- Hollow motor shaft of a robot joint; it drives a strain wave gear at up to 3,000 rpm.
- Datum: rear face of the gear's wave generator, z = 0, plus toward the gear.
- A 15 mm tube passes through the whole shaft and must not touch it.
- Wave generator: 20 mm bore with two flats 18.46 mm apart, z 0 to 10, held by a 1.2 mm circlip.
- Seal lips: on 20 mm at z −3.6 to −3, on 18 mm at z 19 to 19.6. From z = 22 a collar closes the way.
- Ball bearings 20 × 32 × 7: front at z −14.5 to −7.5, rear at −39.6 to −32.6. The front one locates the shaft; the rear one floats in its housing.
- Magnet ring: 40 mm bore, z −31 to −9, bonded.
- Brake disc with the same flats, z −50 to −43; encoder ring, 20 mm bore, z −58.7 to −54.5.
- Torque about 2.2 N m at peak. A braking gear pushes the shaft toward minus z with 210 N.
- 1,000 a year.

The 210 N thrust decides the front journal. It pushes the shaft's shoulder away from the bearing, so a press fit alone would have to hold it. Two 1.5 mm lands at 20.01 mm centre the inner ring. Between them a 4 mm band is ground to 19.96 mm for retaining compound. Its area is π × 20 × 4 = 251 mm², so 210 N is only 0.8 MPa.

The shaft is turned from 42CrMo4 bar, with milled flats and ground journals. A 16 mm bore clears the tube by 0.5 mm all round. The flats are 18.4 mm apart and leave 1.2 mm of wall, where 2.2 N m gives about 4 MPa of shear. The front pair ends at z = 0, which makes the wave generator's shoulder.

A 39.96 mm collar carries the magnet ring over 15.5 mm, with a 43 mm rim behind it as a stop. The collar ends at z −15.5, so the magnets can overhang the front bearing and shorten the joint. Shoulders beside both bearings are 23.5 mm.

CAD program (build123d, mm):

```python
"""Rotor shaft 25."""

import math
from types import SimpleNamespace as Sizes
from build123d import *

LEAD_IN = 0.4
SLIP = 0.02
BOND = 0.04
PRESS = 0.01


def bolts(d, count, circle, start=0, length=0, keyed=False):
    """A bolt circle: thread, count, diameter, angle of the first, length of the screws."""
    return Sizes(**locals())


LARGE = Sizes(name="large", tube=15, journal=20, bearing="6804", race=24, bearing_od=32, bearing_w=7, seal_od=26, seal_w=4, clip_groove=19, clip_t=1.2,
              floor=6, shield_t=6, board_d=72, posts=bolts(2.5, 3, 64, 60, 8), board_screws=(180, 60, 275), brake_screws=bolts(2.5, 3, 50, 30, 14), notch=28, leg_w=16,
              nose=(18, 24, 3), washer=(31.6, 26.4, 0.4), keeper=(2.5, 25), key=(3, 30), window_r=2.2, gauge=3, gauge_plug=270, eye=0,
              bridge=Sizes(turn=-20, plug=(21, -6), pitch=6.2, rows=(5.2, -5.55), pad=(17.4, 6, 2.5)),
              plugs={"bus in": (18, 90), "bus out": (18, 216), "brake": (26, 246), "torque": (15, 148)})
FLAT_DEPTH = 0.8
SPIGOT = 1.5
WINDING_GAP = 1
JOURNAL_LAND = 1.5  # two lands centre the rotor's front bearing, and the band between them takes retaining compound
BRAKE_L = 12
POST_L = 18
SPACER_L = 3
BOARD_T = 1.6
ENCODER = Sizes(d=34, track_r=13.5, gap=1.3, motor_hub=4.2, disc=2, collar=3.5, screw=(2, 3))  # nonius rings of 32 pole pairs; gap: from ring to board
HEAT_LEG = 330
WAVE_H = 1.4
MAGNET_OVER = 1
KEY_DEPTH = 3
STACKER = Sizes(angle=120, inset=6.5, size=(3.4, 5.1), header=5.1, socket=4.4, pitch=1.27, hole=7)
STOP = Sizes(beyond=2, at=45, gap=0.5, notch=8)  # degrees past the travel; the tooth's angle; room over lug and tooth; width of a notch for a sunk screw head


def cartridge(**sizes):
    """One size of joint, with the levels that follow from its parts. frame and output name its housing's pieces and those round its main bearing."""
    usual = dict(frame=sizes["size"], output=sizes["size"], hub_d=sizes["boss"], hub_sunk=sizes["hub"].d, spline_g=sizes["gear_g"] / 2, lug=4, tooth_angle=20, tie_sunk=0)
    j, r = Sizes(**{**usual, **sizes}), sizes["rear"]
    j.roller_z = j.cup_l + 2.5
    j.clamp_z = j.roller_z + j.roller_w
    j.housing_top = j.clamp_z - SPIGOT
    j.clamp_top = j.clamp_z + j.lip_w + 0.5
    j.track_z = j.clamp_top + j.tie_sunk
    j.tooth = j.lug - STOP.gap
    j.sensor_z = j.track_z + j.lug + STOP.gap
    j.spigot_z = j.clamp_top + 2 * STOP.gap - SPIGOT
    j.front = j.sensor_z + j.sensor_t
    j.nut_z = j.cup_l - j.boss_t - j.nut_t
    j.key_z = j.cup_l - j.boss_t - KEY_DEPTH
    j.bearing_z = -3.5 - r.seal_w - r.bearing_w
    j.stack_top = -r.floor - WINDING_GAP - j.winding
    j.stack_z = j.stack_top - j.stack
    j.shield_top = j.stack_z - j.winding - WINDING_GAP
    j.carrier_end = j.shield_top - SPIGOT
    j.shield_z = j.shield_top - r.shield_t
    j.rear_z = j.shield_z + 1 + WAVE_H
    j.magnet_z = j.stack_z - MAGNET_OVER
    j.nose_z = j.nut_z + r.nose[2] - 0.8
    j.brake_z = j.shield_z - BRAKE_L
    j.shaft_end = j.shield_z - POST_L + ENCODER.gap
    j.encoder_z = j.shield_z - POST_L - BOARD_T
    j.drive_z = j.encoder_z - STACKER.socket - STACKER.header
    j.plate_z = j.drive_z + SPACER_L
    j.back = j.drive_z - BOARD_T
    j.hub_bore = max(r.tube + 0.5, j.hub.circle - 14)
    j.tube_l = math.floor(j.front - j.drive_z)
    j.shield_screws = bolts(2, 4, j.stator + 4, 15, 8)
    j.posts = bolts(r.posts.d, r.posts.count, j.brake_d + 8, r.posts.start, r.posts.length)  # the encoder board's, outside the brake
    j.leg_screws = bolts(2.5, 2, j.posts.circle, HEAT_LEG - 180, 25)
    j.leg_sunk = round(j.carrier_end - 0.5 - j.leg_screws.length - j.plate_z, 1)
    j.keepers = bolts(r.keeper[0], 2, j.hub.circle, 45, r.keeper[1])  # hold the output stack together without the sensor
    j.keeper_sunk = j.keepers.d + 0.5
    j.key = bolts(r.key[0], 1, j.hub.circle, j.keepers.start + 360 / j.hub.count, r.key[1])  # the dowel that clocks every layer of that stack
    return j


DRIVE_25 = dict(size=25, rear=LARGE, rated=67, peak=157, gear_g=420, ring_w=10, pilot=67, pitch_d=63.5, cup_l=32, boss=40, boss_t=3.5, nut_t=9.5, lip_w=4, pin=(4, 10),
                stator=70, stack=18, winding=5, rim=2, gap_d=51, rotor_bore=40, motor_nm=1.25, rpm=3000, motor_g=(161, 110, 112), amps=7.9, awg=18, lead_r=31,
                flange_od=98, body=78, brake_d=56, brake_nm=1, brake_g=160)
SIZE_25 = cartridge(ring_od=85, roller_d=40, roller_od=65, roller_w=10, roller_g=150, collar=50, lip_od=58, lug=7, pin_r=31.5, web=6,
                    hub_sunk=7, sensor_od=72, sensor_id=56, sensor_t=8, gauge_web=(6, 1.2), rib=2, ribs=2,
                    flange_t=5, seat=85, ledge=7, ties=bolts(4, 8, 75, 22.5, 55, True), mounts=bolts(3, 12, 92, 15, 12, True), hub=bolts(4, 8, 30, 22.5, 35), link=bolts(4, 8, 64, 22.5, 12), **DRIVE_25)


def outline(points, chamfer=0):
    """A face inside points (u, v). A third number rounds that corner; chamfer breaks the square outside corners."""
    corners, ends = [Vector(p[0], p[1]) for p in points], []
    sense = sum(a.cross(b).Z for a, b in zip(corners, corners[1:] + corners[:1]))
    for k, (point, at) in enumerate(zip(points, corners)):
        before, after = corners[k - 1] - at, corners[(k + 1) % len(corners)] - at
        back, on = before.normalized(), after.normalized()
        if len(point) == 3:
            half = math.acos(back.dot(on)) / 2
            leg, rise = point[2] / math.tan(half), point[2] / math.sin(half) - point[2]
            ends.append([at + back * leg, at + (back + on).normalized() * rise, at + on * leg])
        elif chamfer and at.X and on.cross(back).Z * math.copysign(1, sense) > 0.99 and min(before.length, after.length) > 2.2 * chamfer:
            ends.append([at + back * chamfer, at + on * chamfer])
        else:
            ends.append([at])
    edges = []
    for here, following in zip(ends, ends[1:] + ends[:1]):
        if len(here) > 1:
            edges.append(Edge.make_three_point_arc(*here) if len(here) == 3 else Edge.make_line(*here))
        edges.append(Edge.make_line(here[-1], following[0]))
    return Face(Wire(edges))


def turned(points, at=Location(), mode=Mode.ADD, chamfer=LEAD_IN):
    """Revolves an outline of (radius, height) about the z axis of at, with a lead-in on each edge."""
    points = [p for k, p in enumerate(points) if p != points[k - 1]]
    revolve(at * (Plane.XZ * outline(points, chamfer)), at.z_axis, mode=mode)


def steps(z, *rows):
    """The outline of a stepped round that starts at z; each row is a diameter and the height at which it ends."""
    points = []
    for d, to in rows:
        if points and points[-1][0] == d / 2:
            points[-1] = (d / 2, to)
        elif to != z:
            points += [(d / 2, z), (d / 2, to)]
        z = to
    return points


def sleeve(outside, inside, at=Location(), mode=Mode.ADD, chamfer=LEAD_IN):
    """A turned ring between two stepped rounds that run the same way."""
    turned(outside + inside[::-1], at, mode, chamfer if mode == Mode.ADD else 0)


def shaft_flats(j):
    """From and to of the flats that drive the wave generator and the brake disc."""
    return (0, j.ring_w + 3.5), (j.shield_z - 1, j.shaft_end)


def bond_band(j):
    """Where the front journal's band for the retaining compound starts and ends."""
    return j.bearing_z + JOURNAL_LAND, j.bearing_z + j.rear.bearing_w - JOURNAL_LAND


j = SIZE_25

r, free, tight, band = j.rear, j.rear.journal - SLIP, j.rear.journal + PRESS, bond_band(j)
with BuildPart() as shaft:
    sleeve(steps(j.nose_z, (r.nose[0], shaft_flats(j)[0][1]), (free, j.ring_w + r.clip_t + 0.1), (r.clip_groove, j.ring_w), (free, j.bearing_z + r.bearing_w),
                 (tight, band[1]), (r.journal - BOND, band[0]), (tight, j.bearing_z),
                 (r.race - 0.5, j.bearing_z - 1), (j.rotor_bore - BOND, j.magnet_z), (j.rotor_bore + 3, j.magnet_z - 1), (r.race - 0.5, j.rear_z + r.bearing_w), (tight, j.rear_z),
                 (free, j.shaft_end)), steps(j.nose_z, (r.tube + 1, j.shaft_end)), chamfer=0.3)
    for z0, z1 in shaft_flats(j):
        with Locations((0, 0, (z0 + z1) / 2)), PolarLocations(r.journal / 2, 2):
            Box(2 * FLAT_DEPTH, r.journal, abs(z1 - z0), mode=Mode.SUBTRACT)

result = shaft.part
```
